- Passes the torque of a robot joint from its gear into the next casting. 400 a year.
- Datum: the front face of the gear's turning bearing ring; distances run away from the gear.
- Bearing ring: 30 mm bore, eight M8 threads on a 70 mm circle. The fixed ring round it starts 1 mm behind the datum and must not be touched.
- Next casting: a socket, 132 mm bore, from 2.5 to 14.5. Twelve radial M4 screws enter through it at 7.7, and a 5 mm dowel midway between two of them sets the angle. Beyond the socket the casting is open, 126 mm across.
- A cable tube, 18 mm outside and 15 mm inside, is pressed in on the axis and runs back through the gear.
- Grease must not leak out through the bearing's bore.
- Loads: 430 Nm peak torque, and about 270 Nm of tilt.

At peak torque each radial screw takes 430/(12 × 0.066) = 543 N, so the threads want strong metal and depth. The flange is turned from 7075-T6 as a spigot 131.9 mm across, with a ring 13 mm thick that gives each M4 thread 8 mm.

Inside the ring it is hollowed to 106 mm, which saves weight and makes room for the M8 heads. An 8 mm web remains for them to clamp. The hollow is 6.5 mm deep and the heads are 8 mm high, so they stand 1.5 mm out of it, into the casting's open bore.

A 29.96 mm pilot reaches 12 mm into the bearing's bore and centres the flange. An O-ring in its groove holds back the grease. The pilot also lengthens the press seat for the cable tube to 18 mm; a 2 mm shoulder with a 15 mm opening stops the tube. Spigot, face, pilot and bore are cut in one chucking, so the tube runs true.

CAD program (CadQuery, mm):

```python
"""Output flange L. z runs toward the gear; the brief's datum, the front face of the bearing ring, lies at z = 2."""

import cadquery as cq

PITCH = {2: 0.4, 3: 0.5, 4: 0.7, 5: 0.8, 6: 1.0, 8: 1.25, 10: 1.5, 12: 1.75}  # ISO 261 coarse
CLEAR = {3: 3.4, 4: 4.5, 5: 5.5, 6: 6.6, 8: 9, 10: 11}  # ISO 273 medium
LEAD_IN = 0.5
SLIP = 0.04  # comes off a spigot that is pushed in by hand
SEAM_SLIP = 0.1  # comes off a spigot that a ring of screws holds in a casting
GAP = 0.5  # between a housing and the link that it turns
OUTPUT_FACE = 2
SEAM_KEY = {"hole": 4.98, "sunk": 6}
TUBE_STOP = 2

SPIGOT, SOCKET = 132, 12
SEAM_SCREW, SEAM_SCREW_Z = (4, 12, 12), 5.2
WEB = 8
PILOT, PILOT_LONG = 30, 12
TUBE = (18, 15)
OUTPUT_PCD, OUTPUT_SCREW = 70, (8, 20, 8)


def radial_hole(d, depth):
    """A hole into the spigot from its rim, on the x axis."""
    return cq.Workplane("YZ", origin=(SPIGOT / 2, 0, -GAP - SEAM_SCREW_Z)).circle(d / 2).extrude(-depth)


bottom, web, top = -GAP - SOCKET, OUTPUT_FACE - WEB, OUTPUT_FACE + PILOT_LONG
rim = (SPIGOT - SEAM_SLIP) / 2
pilot = (PILOT - SLIP) / 2
recess = (SPIGOT - 6 * SEAM_SCREW[0] - 2) / 2
tube, stop = TUBE[0] / 2, TUBE[1] / 2

# O-ring groove: root diameter, start and width, for a 2 mm cord (ISO 3601)
root, z, wide = PILOT - 3.2, OUTPUT_FACE + 3.5, 2.65

flange = (
    cq.Workplane("XZ")
    .polyline([
        # outside, with the O-ring groove in the pilot
        (rim - LEAD_IN, bottom),
        (rim, bottom + LEAD_IN),
        (rim, OUTPUT_FACE - LEAD_IN),
        (rim - LEAD_IN, OUTPUT_FACE),
        (pilot, OUTPUT_FACE),
        (pilot, z),
        (root / 2, z),
        (root / 2, z + wide),
        (pilot, z + wide),
        (pilot, top - LEAD_IN),
        (pilot - LEAD_IN, top),
        # inside, from the tube's seat down to the recess
        (tube + LEAD_IN, top),
        (tube, top - LEAD_IN),
        (tube, web + TUBE_STOP),
        (stop + LEAD_IN, web + TUBE_STOP),
        (stop, web + TUBE_STOP - LEAD_IN),
        (stop, web + LEAD_IN),
        (stop + LEAD_IN, web),
        (recess, web),
        (recess, bottom + LEAD_IN),
        (recess + LEAD_IN, bottom),
    ])
    .close()
    .revolve(360, (0, 0, 0), (0, 1, 0))
)

# output screws
screw, _, count = OUTPUT_SCREW
flange = (
    flange.copyWorkplane(cq.Workplane("XY", origin=(0, 0, OUTPUT_FACE)))
    .polarArray(OUTPUT_PCD / 2, 180 / count, 360, count)
    .hole(CLEAR[screw])
)

# seam screws: a blind thread is drilled three pitches deeper
thread, _, count = SEAM_SCREW
depth = 2 * thread
seam_hole = radial_hole(thread, depth).union(
    radial_hole(round(thread - PITCH[thread], 1), depth + 3 * PITCH[thread])
)
for k in range(count):
    flange = flange.cut(seam_hole.rotate((0, 0, 0), (0, 0, 1), (180 + 360 * k) / count))

# for the dowel that clocks a spigot in its socket, midway between two screws
flange = flange.cut(radial_hole(SEAM_KEY["hole"], SEAM_KEY["sunk"] + 0.5))

result = flange
```
